Under the rear edge of a cleaning robot's base plate there is a gap between the tails of two side covers. This part closes it and stiffens the plate's edge. Measure from the middle of that edge, on the plate's underside: y across, z down, in mm.

- The plate is 6 mm steel, and its rear edge is 280 wide. The part is welded beneath it.
- The covers' inner faces are at y ±142, and their lower edges at z 29. The part should end level with them.
- A steel pedal, 104 wide and 4 thick, lies flat against the plate's underside and comes out rearward through the middle. It is fitted after welding.
- A foot presses the pedal down with 700 N.
- Wet floors, detergent; 300 a year.

A strip standing on edge does both jobs. It is laser-cut from 3 mm S235, the same steel as the plate it is welded to, and needs no bending.

At 278 mm long it leaves about 3 mm to each cover. It is 29 mm deep, so its lower edge lines up with theirs.

The pedal passes through a notch in the top edge, 106 mm wide and 4.5 mm deep. That gives 1 mm at each side and 0.5 mm below, enough for a coated pedal to slide in.

Under the notch 24.5 mm of depth is left. On edge this gives 3 × 24.5³ / 12 = 3,700 mm⁴; the same strip lying flat would give 55. So the rail helps the plate's edge even where it is weakest. The foot's load itself goes through the pedal's own screws, not through the notch.

The model, in FreeCAD:

```python
"""Tail rail, drawn flat: x runs across, y is the height above the floor. The plate's underside is at y = 235."""

import FreeCAD as App
import Part
from FreeCAD import Vector

PLATE_Z = 235
SKIRT_Z = 110
WHEEL_COVER = [(-268, PLATE_Z), (-268, 206), (-200, 146), (-87, SKIRT_Z)]
PANEL_T = 3
BRACKET_T = 4
PEDAL_HALF = 52


def box_outline(xs, ys):
    points = [(xs[0], ys[0]), (xs[1], ys[0]), (xs[1], ys[1]), (xs[0], ys[1]), (xs[0], ys[0])]
    return Part.Face(Part.makePolygon([Vector(x, y, 0) for x, y in points]))


notch = box_outline((-PEDAL_HALF - 1, PEDAL_HALF + 1), (PLATE_Z - BRACKET_T - 0.5, PLATE_Z + 5))

rail = box_outline((-139, 139), (WHEEL_COVER[1][1], PLATE_Z))

result = rail.extrude(Vector(0, 0, PANEL_T)).cut(notch.extrude(Vector(0, 0, PANEL_T)))
Part.show(result)
```
